Between the fixed and the moving stop disc of an exoskeleton's knee lies an open gap that could catch cloth or a finger, and a guard has to close it. Measured from a 92 mm shoulder on the housing, there is an 88.9 mm seat 6.3 mm long, then the fixed disc (92 mm across), the gap from 9.0 to 12.8 mm, and the moving disc, 93 mm across, up to 18.9 mm. The guard stays still, carries only a hand's touch, and must come off for service; two are needed a year.

The guard is a ring that sits on the free seat and reaches over the gap as a skirt. Everything is round, so it is turned from 6061 tube.

The thick end has an 89.1 mm bore and is 6.1 mm long, which leaves 0.2 mm of end play between shoulder and fixed disc. Its 3.25 mm wall takes one radial M3 thread, and a screw there bears on the seat and holds the ring. The fixed disc does not pass the bore, so the ring goes on before the two discs, and comes off for service only after them.

The skirt has a 93.8 mm bore, so the moving disc turns with 0.4 mm all round while the ring sits true, and with 0.3 mm at the tightest spot once the screw has pushed the ring over by the 0.1 mm that its bore leaves on the seat. It ends 17.4 mm from the shoulder, 4.6 mm past the gap. Its wall is only 0.9 mm, which keeps the outside to 95.6 mm. That is thin to turn, so the skirt is cut last, with the thick end held in soft jaws.

CAD program (CadQuery, mm):

```python
"""Knee guard ring. Z runs from the thick end to the skirt; the housing's shoulder lies at Z = 58.57."""

import cadquery as cq

BEARINGS = {"6001": (12, 17.1, 28, 8, 4.76), "6902": (15, 19.2, 28, 7, 3.97), "KA035XP0": (88.9, 93.4, 101.6, 6.35, 3.18)}
DRUM_BEARING_Z = 58.55
STOP_Z = 64.9
DRUM_SHOULDER_Z = DRUM_BEARING_Z + 0.02  # the housing's shoulder, where the thick end begins
OUTPUT_RING_Z = 76
DRUM_SEAT_R = BEARINGS["KA035XP0"][0] / 2
GUARD_R = 47.8
GUARD_SCREW_Z = 61.7
KNEE_GUARD = [(DRUM_SEAT_R + 0.1, DRUM_SHOULDER_Z), (GUARD_R, DRUM_SHOULDER_Z), (GUARD_R, OUTPUT_RING_Z), (46.9, OUTPUT_RING_Z),
              (46.9, STOP_Z - 0.2), (DRUM_SEAT_R + 0.1, STOP_Z - 0.2)]

INNER = cq.selectors.RadiusNthSelector(0)
OUTER = cq.selectors.RadiusNthSelector(-1)

part = (
    cq.Workplane("XZ")
    .polyline(KNEE_GUARD)
    .close()
    .revolve(360, (0, 0, 0), (0, 1, 0))
    .faces("<Z").edges(INNER).chamfer(0.3)
    .faces("<Z").edges(OUTER).chamfer(1)
    .faces(">Z").edges(OUTER).chamfer(0.3)
)

screw_hole = cq.Workplane("YZ", origin=(GUARD_R, 0, GUARD_SCREW_Z)).circle(3 / 2).extrude(-5)

result = part.cut(screw_hole)
```
